- Shuts the lower end of an upright spray bar and takes its drain valve.
- Spray bar: square stainless 304 tube, 30 x 30 mm outside with 5 mm corner radii, 24 mm square inside. It is full of crop-protection liquid at 40 bar.
- Valve: G1/2 male thread, 12 mm long, pitch 1.814 mm, on the tube's centreline, pointing down.
- The bar must drain through it.
- The pressure pushes on the closed end with 4 MPa x 24² = 2.3 kN.
- 60 a year.

The piece is wetted and welded to 304, so it is 304 as well. A laser-cut block with the tube's own outline, 30 x 30 mm with 5 mm corners, gives a flush joint that can be welded all round.

The thread sets the thickness. In 10 mm the valve gets about five and a half turns, ample for the 1.4 kN that 40 bar puts on a 21 mm thread, and the last 2 mm of the valve end inside the tube's 24 mm bore without touching it. A G1/2 hole leaves 4.5 mm of steel at the middle of each side. The liquid leaves straight through the valve, apart from the shallow rest that stands round its end.

Welding heat would pull the thread out of round, so it is tapped afterwards.

The model, in build123d:

```python
"""Boom foot."""

import math
from build123d import *

G12 = 20.96
BOOM = 30
BOOM_R = 5
BOOM_FOOT_T = 10


def outline(points):
    """A face through points (u, v). A third number rounds that corner; "arc" marks a point in the middle of an arc."""
    spots, runs = [Vector(*p[:2]) for p in points], []
    for k, p in enumerate(points):
        here, before, after = spots[k], spots[k - 1], spots[(k + 1) % len(spots)]
        if len(p) == 2 or not p[2]:
            runs.append([here])
        elif p[2] == "arc":
            runs.append([before, here, after])
        else:
            a, b = (before - here).normalized(), (after - here).normalized()
            half = math.radians(a.get_angle(b)) / 2
            runs.append([here + a * p[2] / math.tan(half), here + (a + b).normalized() * (p[2] / math.sin(half) - p[2]), here + b * p[2] / math.tan(half)])
    edges = []
    for run, following in zip(runs, runs[1:] + runs[:1]):
        if len(run) == 3:
            edges.append(Edge.make_three_point_arc(*run))
        if (following[0] - run[-1]).length > 1e-6:
            edges.append(Edge.make_line(run[-1], following[0]))
    return Face(Wire(edges))


def window(u0, u1, v0, v1, r=0):
    return outline([(u0, v0, r), (u1, v0, r), (u1, v1, r), (u0, v1, r)])


def pad(plane, face, amount, mode=Mode.ADD):
    with BuildSketch(plane) as sketch:
        add(face)
    extrude(sketch.sketch, amount, dir=plane.z_dir, mode=mode)


def holes(plane, points, d, depth=10):
    """Holes at points of a plane, depth to either side of it."""
    with Locations(*[plane.location * Pos(*p) for p in points]):
        Hole(d / 2, depth)


def block(w, h, start, end, at=(0, 0), r=0, mode=Mode.ADD):
    pad(Plane.XY.offset(start), window(at[0] - w / 2, at[0] + w / 2, at[1] - h / 2, at[1] + h / 2, r), end - start, mode)


with BuildPart() as part:
    block(BOOM, BOOM, 0, BOOM_FOOT_T, r=BOOM_R)
    holes(Plane.XY, [(0, 0)], G12)

result = part.part
```
